Backbone of a 10 kg printing carriage climbing at 3 m/s², 200 a year; positions are y/z in mm from the housing's operator-side lower corner. The mast side takes wheel bars at y 15.9 and 338.1 (M6, z 47 and 103), a belt clamp at 177/75 (M4, 24 x 40), a 42 mm stepper at 247/108 (pilot 22, M3 on 31 square) and an M12x1 sensor at 417/20. The other takes its M3 idler (488/108, adjustable by 8), a guide rail at z 62 (seven M3, 25 apart, from y 342), M6 stops at 344.3 and 499.7/74.5, M3 switches at 370 and 474/30, M5 cable pillars at 88.5/58 and 78, M12x1 sensors at 47/36 and 47/118, a housing at y 50, 135 and 270 (M4, z 13 and top edge) and its end (M3, z 25 and 125), a pointer on top at y 345, and a 2 kg head 100 out, on a guide block whose middle goes up to 134 past the wheels.

What matters is twist, because the head hangs out to one side beyond the wheels. It loads the plate with 2 x 12.8 x 0.1 = 2.6 N·m. Over 134 mm, a plate 148 mm high and 7.94 thick turns by about 0.00055 rad, which is some 0.06 mm at the head. A 6.35 mm plate would twist twice as much.

The thickness also serves the threads in the edges: an M4 in the top edge keeps 2 mm of metal on each side.

I cut the outline, 508 mm long, by laser from 6061. The holes for guide, wheel bars and motor then come from one set-up on the mill, so that they agree with one another. They don't alone make the head move square to the mast: the guide's own 3.5 mm holes let it lean by 0.5 mm over the 150 mm between its end screws, and the wheel bars have 6.6 mm holes for their M6. So bars and guide are lined up with a square before their screws are tightened. The edges are broken in the same machine. The sensors screw straight into M12 x 1 threads, which saves brackets. The idler gets an 11.4 mm slot for its M3 screw, and a 14 mm hole lets the motor's lead through.

The model, in build123d:

```python
"""Carriage plate."""

import math
from build123d import *

SHEET = 1.52
PLATE_6 = 6.35
PLATE_8 = 7.94
PITCH = {3: 0.5, 4: 0.7, 5: 0.8, 6: 1, 8: 1.25, 12: 1}
CORE = {3: 2.5, 4: 3.3, 5: 4.2, 6: 5, 8: 6.8, 12: 11}
CLEAR = {3: 3.4, 4: 4.5, 5: 5.5, 6: 6.6, 8: 9}
PROFILE = 40
SLOT = 8.2
SLOT_BEVEL = 1.5
HALF = PROFILE / 2
WHEEL_D = 28
WHEEL_TREAD = 5.4
WHEEL_BEARING = (8, 11.5, 19, 6)  # bore, between the rings, outside, width
COLLAR = 5
WHEEL_MID = COLLAR + WHEEL_BEARING[3] / 2
WHEEL_PRELOAD = 0.03
WHEEL_OFF = (WHEEL_D + WHEEL_TREAD - SLOT) / 2 - SLOT_BEVEL - WHEEL_PRELOAD
SIDE_AXLE = HALF + WHEEL_OFF
MAST_X = 114
UPRIGHT_Y = (345, 605)
MAST_Y = sum(UPRIGHT_Y) / 2
MAST_BACK = MAST_X + HALF
TIE_HOLES = 20
WHEEL_BAR = 19.05
WHEEL_BAR_SCREWS = (-28, 28)
CARRIAGE_X = MAST_X - WHEEL_MID - WHEEL_BAR - PLATE_8
CARRIAGE_Y = 298
BOX_HEIGHT = 150
PLATE_LENGTH, PLATE_HEIGHT, PLATE_MID = 510, BOX_HEIGHT - SHEET, 75
WHEEL_BAR_Y = (UPRIGHT_Y[0] - SIDE_AXLE - CARRIAGE_Y, UPRIGHT_Y[1] + SIDE_AXLE - CARRIAGE_Y)
CLAMP_Y = MAST_Y - CARRIAGE_Y
CLAMP_HOLES = (24, 40)
CHASSIS_SCREWS, END_SCREWS, FLOOR_SCREW_Z = (50, 135, 270), (25, 125), 13
LIFT_SENSOR = (417, 20)
POINTER_Y = 345
LEAD_HOLE = (222, 48)
LIFT_LIMITS = [(UPRIGHT_Y[0] - CARRIAGE_Y, z) for z in (36, 118)]
GAP_STROKE = 100
GUIDE_START = 332
GUIDE_Z = 62
GUIDE_BLOCK = 45.4
GUIDE_HOLES = [10 + 25 * k for k in range(7)]
GAP_MOTOR_Y, GAP_Z, GAP_CENTRES, NEMA17 = 247, 108, 242, 31
GAP_IDLER_SLOT, GAP_TENSION, SLIDE_Y = (GAP_MOTOR_Y + GAP_CENTRES - 1, GAP_Z), 8, 422
GAP_STOPS = [(SLIDE_Y + side * (GAP_STROKE / 2 + GUIDE_BLOCK / 2 + 5), GUIDE_Z + 12.5) for side in (-1, 1)]
GAP_LIMITS = [(SLIDE_Y + side * (GAP_STROKE / 2 + 2), GUIDE_Z - 32) for side in (-1, 1)]
CHAIN_R = 63
CHAIN_Y = 386.5
CHAIN_SEAT = 14
CHAIN_X = MAST_BACK - PLATE_6 - CHAIN_SEAT
CHAIN_ENTRY = (CHAIN_X - 2 * CHAIN_R - CARRIAGE_X, CHAIN_Y - CARRIAGE_Y)
RELIEF_AT = (CHAIN_ENTRY[1], 68)
X, Y, Z = Vector(1, 0, 0), Vector(0, 1, 0), Vector(0, 0, 1)
CUT = Mode.SUBTRACT


def grid(across, up, centre=(0, 0)):
    """The corners of a hole pattern; two points if one of its sizes is 0."""
    return sorted({(centre[0] + i * across / 2, centre[1] + j * up / 2) for i in (-1, 1) for j in (-1, 1)})


def outline(corners):
    """A closed outline through (u, v) or (u, v, corner radius)."""
    with BuildSketch(mode=Mode.PRIVATE) as sketch:
        Polygon(*[corner[:2] for corner in corners], align=None)
        for u, v, *radius in corners:
            if radius:
                fillet(sketch.vertices().sort_by_distance((u, v, 0))[0], radius[0])
    return sketch.sketch


def circles(points, diameter):
    with BuildSketch(mode=Mode.PRIVATE) as sketch:
        with Locations(*points):
            Circle(diameter / 2)
    return sketch.sketch


def slots(points, length, width, angle=90):
    with BuildSketch(mode=Mode.PRIVATE) as sketch:
        with Locations(*points):
            SlotOverall(length, width, rotation=angle)
    return sketch.sketch


def prism(axis, sketch, start, end, mode=Mode.ADD):
    """Extrudes a sketch along an axis, from start to end. The sketch is in (y, z) for "x", (x, z) for "y", (x, y) for "z"."""
    plane, way = {"x": (Plane.YZ, X), "y": (Plane.XZ, Y), "z": (Plane.XY, Z)}[axis]
    extrude(Pos(way * start) * plane.location * sketch, end - start, dir=way, mode=mode)


def holes(axis, points, diameter, start, end):
    prism(axis, circles(points, diameter), start, end, CUT)


def blind_threads(axis, points, size, start, depth):
    """Tapped holes from the face at start; the core hole runs on by three pitches."""
    holes(axis, points, size, start, start + depth)
    holes(axis, points, CORE[size], start, start + depth + math.copysign(3 * PITCH[size], depth))


def wheel_bar_screws():
    return [(y, PLATE_MID + z) for y in WHEEL_BAR_Y for z in WHEEL_BAR_SCREWS]


through = (0, PLATE_8)
with BuildPart() as plate:
    prism("x", outline([(SHEET, 0), (PLATE_LENGTH, 0, 10), (PLATE_LENGTH, PLATE_HEIGHT, 10), (SHEET, PLATE_HEIGHT)]), *through)
    holes("x", [(GAP_MOTOR_Y, GAP_Z)], 22.5, *through)
    holes("x", [LEAD_HOLE], 14, *through)
    holes("x", grid(NEMA17, NEMA17, (GAP_MOTOR_Y, GAP_Z)), CLEAR[3], *through)
    prism("x", slots([GAP_IDLER_SLOT], GAP_TENSION + CLEAR[3], CLEAR[3], 0), *through, CUT)
    holes("x", wheel_bar_screws(), 6, *through)
    holes("x", GAP_STOPS, 6, *through)
    holes("x", grid(0, TIE_HOLES, RELIEF_AT), 5, *through)
    holes("x", grid(*CLAMP_HOLES, (CLAMP_Y, PLATE_MID)) + [(y, FLOOR_SCREW_Z) for y in CHASSIS_SCREWS], 4, *through)
    holes("x", [(GUIDE_START + y, GUIDE_Z) for y in GUIDE_HOLES] + GAP_LIMITS, 3, *through)
    holes("x", [LIFT_SENSOR, *LIFT_LIMITS], 12, *through)
    blind_threads("z", [(PLATE_8 / 2, y) for y in (*CHASSIS_SCREWS, POINTER_Y)], 4, PLATE_HEIGHT, -10)
    blind_threads("y", [(PLATE_8 / 2, z) for z in END_SCREWS], 3, SHEET, 8)

result = plate.part
```
